We need 800 a year of a small holder for a cable conduit, two for each robot arm. One sits in the shoulder hub of the upper arm and one in the elbow hub, each on a flat steel plate at the bottom of a recess.

The plate has two M4 threads, 12 mm apart. The conduit is 27 mm in diameter. It runs in an upright plane parallel to the line through those threads and 2 mm beside it, with its centre about 40 mm above the plate. It rises out of the recess at 40° in the shoulder and 35° in the elbow, and the same part must serve both.

A bought rubber-lined P clip grips the conduit. It is 15 mm wide, has a 6.6 mm eye 25 mm from the conduit's centre, and is 16 mm in outer radius. The conduit flexes with every move of the arm. Dust and grinding grit reach the recess.

Two different angles from one part means that the clip must be free to turn before it is tightened. I hang it on a single M6 screw through an upright leg, so the fitter sets 40° or 35° at assembly.

The bracket is an L of 3 mm S355, 22 mm wide, laser cut, bent, deburred and powder coated. The M6 hole is 20.5 mm above the plate. With the clip's 25 mm arm that puts the conduit's centre at 39.7 mm in the shoulder and 41 mm in the elbow. The leg ends at 30 mm, which leaves 6 mm of metal over the hole.

The foot is 23 mm long. Its two 4.5 mm holes lie 17 mm from the leg's back, clear of the bend, and the clip's loop puts the conduit 2 mm beyond them. The M4 heads reach 7 mm above the plate and the clip's tab stays above 12 mm, so they do not touch at either angle.

The part in OpenSCAD (millimetres):

```openscad
// Clip bracket. Holds a conduit clip on a clamp plate

$fn = 96;

CLEARANCE_4 = 4.5;
CLEARANCE_6 = 6.6;
CLIP_BRACKET = [23, 22, 30];  // foot, width, height
CLIP_BRACKET_EYE = 20.5;
CLIP_BRACKET_SCREWS = [[17, -6], [17, 6]];
TIE_T = 3;
eps = 0.01;

foot = CLIP_BRACKET[0];
wide = CLIP_BRACKET[1];
height = CLIP_BRACKET[2];

function arc(centre, r, from, to, steps = $fn / 4) =
    [for (i = [0:steps])
        let (a = from + (to - from) * i / steps)
        centre + r * [cos(a), sin(a)]];

// A sheet with a leg and a foot, bent with an inner radius of one thickness.
module bent_section(foot, height, thickness) {
    centre = [2 * thickness, 2 * thickness];
    polygon(concat(
        [[0, height]],
        arc(centre, 2 * thickness, 180, 270),
        [[foot, 0], [foot, thickness]],
        arc(centre, thickness, 270, 180),
        [[thickness, height]]
    ));
}

module bracket(foot, wide, height, screws, thickness = TIE_T) {
    difference() {
        rotate([90, 0, 0])
            linear_extrude(height = wide, center = true)
                bent_section(foot, height, thickness);

        // screws
        for (spot = screws)
            translate([spot[0], spot[1], -eps])
                cylinder(d = CLEARANCE_4, h = thickness + 2 * eps);
    }
}

difference() {
    bracket(foot, wide, height, CLIP_BRACKET_SCREWS);

    // clip screw
    translate([-eps, 0, CLIP_BRACKET_EYE])
        rotate([0, 90, 0])
            cylinder(d = CLEARANCE_6, h = TIE_T + 2 * eps);
}
```
